This piece takes the force of a rodless air piston out through a window in its cylinder. Heights are measured down from the piston's axis.

- Piston (aluminium): a flat shelf at 6 mm, in a notch 20.03 mm long. Two M3 threads, 6.8 mm either side of the middle, lie 11.5 mm to the side of the axis.
- Window: 7.5 mm wide and 103 mm long, with corner radii of 3.2 mm, centred on that same line. The piston moves 40 mm each way, plus 1 mm into its buffers.
- A fixed sheet at 17.4 mm has a slot 90 × 6 mm.
- Driven bar: from 18.5 to 22.5 mm, with a slot 7.03 mm along the stroke and 6 mm across, with corner radii of 1.1 mm. It runs on its own rail, so it wanders slightly sideways and in height.
- Force: up to 1,120 N along the stroke, both ways.
- Greased; 800 a year.

Bar and piston have separate guides, so the tang may pass force along the stroke and nothing else. Its nose is 7 mm long in a 7.03 mm slot, but only 5 mm wide in 6, and free in height.

The body is 20 × 6.5 × 8 mm and fills the notch lengthwise. Its corner radii of 2.5 mm clear the window's rounded ends even with a buffer pressed flat. At 8 mm high it leaves room for two M3 screw heads above the sheet. The screws clamp with about 7 kN, whose friction carries most of the load before the notch's flank does.

The nose is a short cantilever: 1,120 N × 6.1 mm on a 5 × 7 mm section with rounded corners is about 180 MPa. A 0.5 mm fillet eases the root, and a chamfer leads the tip into the bar. I mill it in two set-ups from 42CrMo4 sold quenched and tempered, so no later heat treatment can move the close flanks.

CAD program (build123d, mm):

```python
"""Tang. The face that lies on the piston's shelf, 6 mm below the piston's axis, is at z = 0.
The nose points toward -z, and x runs along the stroke."""

from build123d import *

CLEAR = {2: 2.4, 3: 3.4, 4: 4.5, 5: 5.5}
LEAD = 0.3  # chamfer round the face that lies on the shelf
TANG_L = 20
TANG_W = 6.5
TANG_H = 8
TANG_R = 2.5
TANG_SCREW_X = 6.8
NOSE_L, NOSE_W, NOSE_H, NOSE_R, NOSE_ROOT, NOSE_LEAD = 7, 5, 8.2, 1, 0.5, 0.5
UP = (0, 0, 1)
BELOW = (Align.CENTER, Align.CENTER, Align.MAX)


def facing(out, point):
    """A place on a face that looks that way."""
    return Plane(point, z_dir=out).location


def on_face(out, *points):
    return Locations(*[facing(out, point) for point in points])


def bore(d, deep, lead=0):
    """A flat-bottomed hole at each place, with its lead-in."""
    Cylinder(d / 2, deep, align=BELOW, mode=Mode.SUBTRACT)
    if lead:
        Cone(d / 2, d / 2 + lead, lead, align=BELOW, mode=Mode.SUBTRACT)


with BuildPart() as tang:
    with BuildSketch():
        RectangleRounded(TANG_L, TANG_W, TANG_R)
    extrude(amount=-TANG_H)
    with BuildSketch(Plane.XY.offset(-TANG_H)):
        RectangleRounded(NOSE_L, NOSE_W, NOSE_R)
    extrude(amount=-NOSE_H)
    fillet(tang.faces().filter_by(Plane.XY).sort_by(Axis.Z)[1].inner_wires().edges(), NOSE_ROOT)
    chamfer(tang.edges().group_by(Axis.Z)[0], NOSE_LEAD)
    chamfer(tang.edges().group_by(Axis.Z)[-1], LEAD)
    with on_face(UP, *[(x, 0, 0) for x in (-TANG_SCREW_X, TANG_SCREW_X)]):
        bore(CLEAR[3], TANG_H)

result = tang.part
```
